Two of these close the top of a pool robot over its dirt baskets, 20,000 a year. Datum: floor under the robot's middle, z up; take the lid at −x.

- It turns on 4 mm pins at x −18, z 205, in 24.8 mm wide lugs centred on y ±137. It opens 96° and rests on a strip at z 193.
- The shell opening reaches x −157 and y ±170, with 25 mm corners. Its end is bowed: x −157 at the middle, x −146 where end and sides would meet.
- An outlet neck, 71 across, rises to z 211 at the middle.
- The basket rim is 76 × 284, centred on x −86, top at z 197. Past the rim's ends, the strip's ledge lies at z 194.5, out to y ±164. The chassis end wall, 4 thick, has its outside at x −129 and its top near z 194. The side walls, as thick, have their outsides at y ±168.6, and their top arches from there up to z 209 toward the middle.
- A catch 38 wide points outward to x −152.4 at z 183.5 and withdraws inward.
- A sprung lifter at x −137 pushes up with 6 N. With the lid shut, the floor of its dished top, 8 across, is at z 186.

Pump suction, at most 0.05 bar, pulls it down with about 130 N. Little water may leak past the basket, yet trapped air must escape. It lives in sun and chlorine.

Suction decides the underside. A 1.7 mm rib stands over the chassis end wall, the skirt over the side walls and 1.5 mm ribs over the basket rim, with 0.2 mm of play. Suction closes that play, shuts the chamber and carries the load straight down. Between the rim ribs, the 3.4 mm skin spans 70 mm and sees about 0.75 × 0.005 × (70/3.4)² = 1.6 MPa. Narrow slits in the inner rib let air out.

ASA stands the sun, and moulding forms skin, ribs, hinge lugs and hook in one piece. The edge beside the hinge is an arc of 13.7 mm about the pin, so it keeps its gap while turning. It ends where it meets the strip at 96°. A 90 mm round cut clears the outlet neck. The hook is 32 mm wide, and the catch snaps into a groove on its inner face. A small boss stands on the lifter.

CAD program (CadQuery, mm):

```python
"""Lid."""

import math
import cadquery as cq

DRAFT = 1
FINE_DRAFT = 0.6
RIM_Z = 211
CROWN_R = 570
MOUTH_X, MOUTH_Y, MOUTH_R, MOUTH_BOW = 157, 170, 25, 11
TUB_WALL = 4
TUB_Y = 168.7
TUB_DROP = 2
HINGE_X, HINGE_Z, LID_OPEN = 18, 205, 96
LID_RISE, LID_WALL, LID_GAP, LID_EDGE_R = 8, 3.4, 0.7, 4.4
LID_RIB_X, LID_RIB_Y, LID_RIB_T, LID_RIB_PITCH, LID_PLAY = 128.5, 162, 1.7, 4, 0.2  # suction takes up the play under its ribs
LID_VENTS = {0: 2.4, 152: 1.2}  # y and width of the slits that let the air out
PIN_D, PIN_L, PIN_Y, LUG_R, LUG_T = 4, 32, 137, 5, 3.2
STRIP_WALL = 3
TROUGH_Z = 193
LID_CUT_D = 90
TAB_X = 154.6
TAB_W = 32
CATCH_Z = 183.5
CATCH_T = 2
LIFTER_X = 137
LIFTER_Z = 191
LIFTER_TRAVEL = 4
BASKET_X = 86
BASKET_Z = 197
BASKET_RIM = (76, 284, 2.5)
SIDES = (-1, 1)


def block(x0, x1, y0, y1, start, end, draft=0, r=0):
    """A block from level start to level end; draft narrows it on the way."""
    if draft < 0:
        grow = abs(end - start) * math.tan(math.radians(-draft))
        return block(x0 - grow, x1 + grow, y0 - grow, y1 + grow, end, start, -draft, r + grow if r else 0)
    outline = cq.Sketch().rect(x1 - x0, y1 - y0)
    if r:
        outline = outline.vertices().fillet(r)
    return (
        cq.Workplane("XY", origin=((x0 + x1) / 2, (y0 + y1) / 2, start))
        .placeSketch(outline)
        .extrude(end - start, taper=draft)
    )


def cone(x, y, d, start, end, draft):
    """A round pin from level start, where its diameter is d, to level end; draft narrows it on the way."""
    height = abs(end - start)
    tip = d / 2 - height * math.tan(math.radians(draft))
    return cq.Workplane(obj=cq.Solid.makeCone(d / 2, tip, height, cq.Vector(x, y, start), cq.Vector(0, 0, end - start)))


def crown(rise=0):
    """The arc of the top, as a drum across the robot."""
    return cq.Workplane("XZ").center(0, RIM_Z - CROWN_R).circle(CROWN_R + rise).extrude(300, both=True)


def pillow(half_x, half_y, corner, end_r):
    """The plan of the lid: ends bowed to radius end_r, with round corners."""
    x, y = half_x - end_r + math.sqrt(end_r**2 - half_y**2), half_y
    return (
        cq.Sketch()
        .segment((-x, -y), (x, -y))
        .arc((x, -y), (half_x, 0), (x, y))
        .segment((x, y), (-x, y))
        .arc((-x, y), (-half_x, 0), (-x, -y))
        .assemble()
        .vertices()
        .fillet(corner)
    )


ROLL_R = CROWN_R + LID_RISE - math.hypot(HINGE_X, HINGE_Z - RIM_Z + CROWN_R)  # the lid's edge is rolled about its hinge
ROLL_END = HINGE_Z + ROLL_R * math.sin(math.radians(LID_OPEN) - math.asin((HINGE_Z - TROUGH_Z - 0.03) / ROLL_R))  # it stops the open lid on the strip
LID_EDGE = LID_PLAY - TUB_DROP  # its skirt comes down to the chassis


def lid_form(inset=0):
    """The shut front lid as a solid, down to well below its skirt."""
    r, top = ROLL_R - inset, CROWN_R + LID_RISE - inset

    def on_arc(x):
        return (x, RIM_Z - CROWN_R + math.sqrt(top**2 - x**2))

    side = (
        cq.Workplane("XZ")
        .moveTo(*on_arc(-170))
        .threePointArc(on_arc(-90), on_arc(-HINGE_X - 0.3))
        .threePointArc((r * math.sqrt(0.5) - HINGE_X, HINGE_Z + r * math.sqrt(0.5)), (r - HINGE_X, HINGE_Z))
        .lineTo(r - HINGE_X, 175)
        .lineTo(-170, 175)
        .close()
        .extrude(200, both=True)
    )
    gap = LID_GAP + inset
    half_x, half_y, corner = MOUTH_X - gap + 0.2, MOUTH_Y - gap + 0.4, MOUTH_R - gap
    end_r = (half_y**2 + MOUTH_BOW**2) / (2 * MOUTH_BOW)
    height = 50
    lean = height * math.tan(math.radians(DRAFT))
    foot = pillow(half_x, half_y, corner, end_r)
    head = pillow(half_x - lean, half_y - lean, corner - lean, end_r - lean)
    return (
        cq.Workplane("XY", origin=(0, 0, 175))
        .placeSketch(foot, head.moved(cq.Location(cq.Vector(0, 0, height))))
        .loft(ruled=True)
        .intersect(crown(LID_RISE - inset))
        .faces(">Z")
        .edges()
        .fillet(LID_EDGE_R - inset)
        .intersect(side)
    )


def frame(x0, x1, y, start, t):
    """A rib round a rectangle, of thickness t at its tip, that grows up into the lid."""
    return block(x0, x1, -y, y, start, 222, -FINE_DRAFT, 3).cut(
        block(x0 + t, x1 - t, t - y, y - t, start, 222, FINE_DRAFT, 1.5)
    )


def lug(x, y, foot, width=LUG_T):
    """A hinge lug about the pin, with flanks that spread to its foot at that level."""
    t = math.radians(DRAFT)
    du, z = LUG_R * math.cos(t), HINGE_Z - LUG_R * math.sin(t)
    spread = du + (foot - z) * math.tan(t)
    return (
        cq.Workplane("XZ", origin=(x, y + width / 2, 0))
        .moveTo(-du, z)
        .lineTo(-spread, foot)
        .lineTo(spread, foot)
        .lineTo(du, z)
        .threePointArc((0, HINGE_Z - LUG_R), (-du, z))
        .close()
        .extrude(width / 2 + 1, both=True)
        .intersect(block(-40, 40, y - 0.15, y + width + 0.15, foot, 2 * HINGE_Z - foot, FINE_DRAFT))
    )


def lid_pin_hole(s):
    return (
        cq.Workplane("XZ", origin=(-HINGE_X, s * PIN_Y, HINGE_Z))
        .circle((PIN_D + 0.25) / 2)
        .extrude(PIN_L / 2 + 1, both=True)
    )


def lid_hook():
    low = CATCH_Z - 3.8
    tab = [(0, 200), (0.3, low), (1.5, low), (3.6, CATCH_Z - 1), (3.9, 200)]
    return (
        cq.Workplane("XZ", origin=(-TAB_X, 0, 0))
        .polyline(tab)
        .close()
        .extrude(TAB_W, both=True)
        .intersect(block(-170, -140, -TAB_W / 2, TAB_W / 2, 200, 175, DRAFT))
    )


def hook_groove():
    """The catch snaps in here"""
    return block(1.9 - TAB_X, 7 - TAB_X, -TAB_W / 2 - 1, TAB_W / 2 + 1, CATCH_Z - 0.4, CATCH_Z + CATCH_T + 0.4)


def lid_wing(x, t):
    """It carries the rib on the basket's rim out to the skirt, over the strip's ledge and the chassis wall, and so shuts the suction chamber"""
    rim, wall = BASKET_RIM[1] / 2, TUB_Y - TUB_WALL - 0.5
    sill = RIM_Z - CROWN_R + math.sqrt((CROWN_R + LID_EDGE)**2 - x**2)
    foot = [(rim - 5, BASKET_Z + LID_PLAY), (rim + 0.9, BASKET_Z + LID_PLAY), (rim + 1, LEDGE_Z + LID_PLAY), (wall - 0.2, LEDGE_Z + LID_PLAY), (wall, sill), (MOUTH_Y, sill)]
    web = block(x - t, x, 0, 200, BASKET_Z + LID_PLAY, 222, -FINE_DRAFT).union(
        block(x - t, x, 0, 200, BASKET_Z + LID_PLAY, LEDGE_Z)
    )
    return (
        cq.Workplane("YZ", origin=(x, 0, 0))
        .polyline([*foot, (MOUTH_Y, 222), (rim - 5.3, 222)])
        .close()
        .extrude(5, both=True)
        .intersect(web)
    )


STRIP_LOW = TROUGH_Z - STRIP_WALL
LEDGE_Z = BASKET_Z - BASKET_RIM[2]

w, l, _ = BASKET_RIM
inner, thin = w / 2 - 4 - BASKET_X, 1.5

ribs = frame(-LID_RIB_X, 20, LID_RIB_Y, 190, LID_RIB_T).cut(block(-HINGE_X, 30, -200, 200, 180, 230, FINE_DRAFT))
end_rib = block(-LID_RIB_X, LID_RIB_T - LID_RIB_X, LID_RIB_Y - 4, MOUTH_Y, 190, 222, -FINE_DRAFT)
ribs = ribs.union(end_rib).union(end_rib.mirror("XZ"))  # it closes on the chassis' end wall
ribs = ribs.union(
    block(-LID_RIB_X - LID_RIB_PITCH, LID_RIB_T - LID_RIB_X - LID_RIB_PITCH, -MOUTH_Y, MOUTH_Y, 190, 222, -FINE_DRAFT)
)
ribs = ribs.cut(crown(LID_EDGE))
ribs = ribs.union(frame(2.5 - BASKET_X - w / 2, inner, l / 2 - 1, BASKET_Z + LID_PLAY, thin))  # closes on the basket's rim
wing = lid_wing(inner, thin)
ribs = ribs.union(wing).union(wing.mirror("XZ"))
for y in sorted({s * p for p in LID_VENTS for s in SIDES}):
    half = LID_VENTS[abs(y)] / 2
    ribs = ribs.cut(block(inner - 4, inner + 2, y - half, y + half, 215, STRIP_LOW, -FINE_DRAFT))

ribs = ribs.union(cone(-LIFTER_X, 0, 7, LIFTER_Z - 1 - LIFTER_TRAVEL, 205, -DRAFT))
gussets = (
    cq.Workplane("YZ", origin=(-LIFTER_X, 0, 0))
    .polyline([(3.2, 193), (8, 200), (8, 205), (-8, 205), (-8, 200), (-3.2, 193)])
    .close()
    .extrude(10, both=True)
    .intersect(block(-LIFTER_X - 0.7, 0.7 - LIFTER_X, -9, 9, 193, 205, -DRAFT))
)
ribs = ribs.union(gussets)
ribs = ribs.cut(cone(-LIFTER_X, 0, 3.2, LIFTER_Z - 1 - LIFTER_TRAVEL, 198, FINE_DRAFT))
ribs = ribs.union(lid_hook())
for y in (PIN_Y - PIN_L / 2, PIN_Y + PIN_L / 2 - LUG_T):
    hinge_lug = lug(-HINGE_X, y, 222)
    ribs = ribs.union(hinge_lug).union(hinge_lug.mirror("XZ"))
ribs = ribs.intersect(lid_form(LID_WALL / 2))

lid = (
    lid_form()
    .cut(lid_form(LID_WALL))
    .cut(crown(LID_EDGE))
    .cut(block(6 - HINGE_X, 0, -200, 200, 200, ROLL_END))
    .union(ribs)
    .cut(cone(0, 0, LID_CUT_D, 225, 200, DRAFT))  # room for the outlet
    .cut(lid_pin_hole(-1))
    .cut(lid_pin_hole(1))
    .cut(hook_groove())
)

result = lid
```
